Design the moving part of a finger latch in a removable cover. Datum: latch centre, cover's outer face z = 0, z inward, x toward the cover's edge at x = 44.

- Housing: 23 mm wide inside, z = 0 to 20.2, end wall at x = 26, open for the tongue 18.6 mm wide from z = 4.8 inward. The opposite wall, at x = -26, is open 3.4 mm wide from z = 14 inward. The cover's edge has an opening 20 mm wide, z = 4.8 to 11.4. Finger window from x = 1.5 to 23.5, which must look closed beside the finger's place.
- Upright: wall at x = 45 with a slot 50 mm long, z = 4.8 to 11. Engage it by 4 mm; release within 6 mm of travel. Pushing the cover shut must work the latch by itself.
- Spring: 6.6 mm inside, axis z = 17, from x = -26 to 3.5, 4 to 7 N. It must not escape when the latch is handled loose.
- Lock: barrel edge at x = -6. Its 3 mm peg, z = 9 to 12.2, stands at y = 1.7 to 4.7 when open and reaches x = -7.3 on the centreline when locked.

12,000 a year; no grease.

It slides dry against the housing and the painted upright, so it is moulded in acetal, which has low friction and wears well.

The tongue ends at x = 49, 4 mm into the slot. Drawn back 6 mm it is at x = 43, inside the cover's edge. Its inner side is cut to a ramp, 40 degrees to the closing direction, so the upright pushes it back as the cover shuts.

The finger pocket is 15.5 mm long and 18 mm deep. A thin shutter beside it covers the rest of the window.

A 2.4 mm fin in the middle does three jobs. Its end meets the lock barrel after 6 mm and stops the travel. A finger on it ends 0.6 mm from the locked peg, and passes beside the open one. A rod 5 mm high runs right through the spring and holds it captive.

Pocket and tongue are hollowed across the width, so a plain two-part mould, split across the middle, forms everything without slides.

CAD program (OpenSCAD, mm):

```openscad
// Latch slider. As it lies in the housing, shot out. Drawn along y, from its middle.

$fn = 96;
eps = 0.01;

SLOT_IN = 4.8;
LATCH_TRAVEL = 6;
WALL = 2;
DRAFT = 0.6;
PLAY = 0.2;
CASE = [56, 27];
SLIDER_X = 3.5;
SLIDER_W = 22.2;
SLIDER_D = 20;
POCKET_X = [8, 23.5];
POCKET_D = 18;
TONGUE_X = 49;
TONGUE_W = 18;
TONGUE_T = 6;
TONGUE_PLAY = 0.3;  // it stands 4 deep in the upright
TONGUE_TIP = 0.6;
RAMP = 40;  // the ramp's angle to the way the cover shuts
PLUG_X = -12;
PLUG_D = 12;
PLUG_L = 9;
// the lock's peg and the fin that it blocks
PEG_R = 3.2;
PEG_D = 3;
PEG_L = 3.2;
FIN = 2.4;
FIN_PLAY = 0.6;
SEAT_X = WALL - CASE[0] / 2;
SPRING_Z = 17;

front = -SEAT_X;
face = SLOT_IN + TONGUE_PLAY;
bevel = (TONGUE_T - TONGUE_TIP) * tan(RAMP);
stop = PLUG_X + PLUG_D / 2 + LATCH_TRAVEL;
finger = PLUG_X + PEG_R + PEG_D / 2 + FIN_PLAY;
push = POCKET_X[0];
far = POCKET_X[1];
floor = WALL + PLAY;
back = SLIDER_X + WALL + 1;

// finger pocket; a shutter covers the rest of the window, and a chamfer rides over its edge
// its walls are convex and overlap, so that the draft leaves the inner corners sharp
walls = [
    [[SLIDER_X, PLAY], [back, PLAY], [back, SLIDER_D], [SLIDER_X, SLIDER_D]],
    [[stop, PLAY], [SLIDER_X + WALL, PLAY], [SLIDER_X + WALL, floor], [stop, floor]],
    [[2 * back - push, PLAY], [push, PLAY], [push, floor], [2 * back - push, 2 * (WALL + 3) - floor]],
    [[SLIDER_X + 1, POCKET_D], [front - 1, POCKET_D], [front - 1, SLIDER_D], [SLIDER_X + 1, SLIDER_D]],
    [[far, PLAY], [front - 1, PLAY], [front, PLAY + 1], [front, SLIDER_D], [far, SLIDER_D]],
];

// a convex x-z profile, drafted from the middle towards both ends
module drafted(width, draft = DRAFT) {
    rotate([90, 0, 0])
        for (side = [0, 1])
            mirror([0, 0, side])
                hull() {
                    linear_extrude(eps, center = true)
                        children();
                    translate([0, 0, width / 2 - eps])
                        linear_extrude(eps)
                            offset(delta = -width / 2 * tan(draft))
                                children();
                }
}

module slider() {
    for (points = walls)
        drafted(SLIDER_W)
            polygon(points);
}

// tongue, with a ramp to ride over the upright
module tongue() {
    drafted(TONGUE_W)
        polygon([
            [front - 1, face], [TONGUE_X, face], [TONGUE_X, face + TONGUE_TIP],
            [TONGUE_X - bevel, face + TONGUE_T], [front - 1, face + TONGUE_T],
        ]);
}

module slot() {
    slot_d = TONGUE_T - 2 * WALL;
    slot_l = TONGUE_X - bevel - front - 2;
    drafted(TONGUE_W + 2 * eps, -DRAFT)
        translate([(front + TONGUE_X - bevel) / 2, face + TONGUE_T / 2])
            hull()
                for (side = [-1, 1])
                    translate([side * (slot_l - slot_d) / 2, 0])
                        circle(d = slot_d);
}

// fin: travel stop, lock finger, and a rod that runs right through the spring
module fin() {
    rotate([90, 0, 0])
        linear_extrude(FIN, center = true) {
            polygon([
                [SLIDER_X + 1, 4], [stop, 4], [stop, PLUG_L + FIN_PLAY], [finger, PLUG_L + FIN_PLAY],
                [finger, PLUG_L + PEG_L], [SLIDER_X + 1, PLUG_L + PEG_L],
            ]);
            translate([(SLIDER_X + 1 - CASE[0] / 2) / 2, SPRING_Z])
                square([SLIDER_X + 1 + CASE[0] / 2, 5], center = true);
        }
}

union() {
    slider();
    difference() {
        tongue();
        slot();
    }
    fin();
}
```
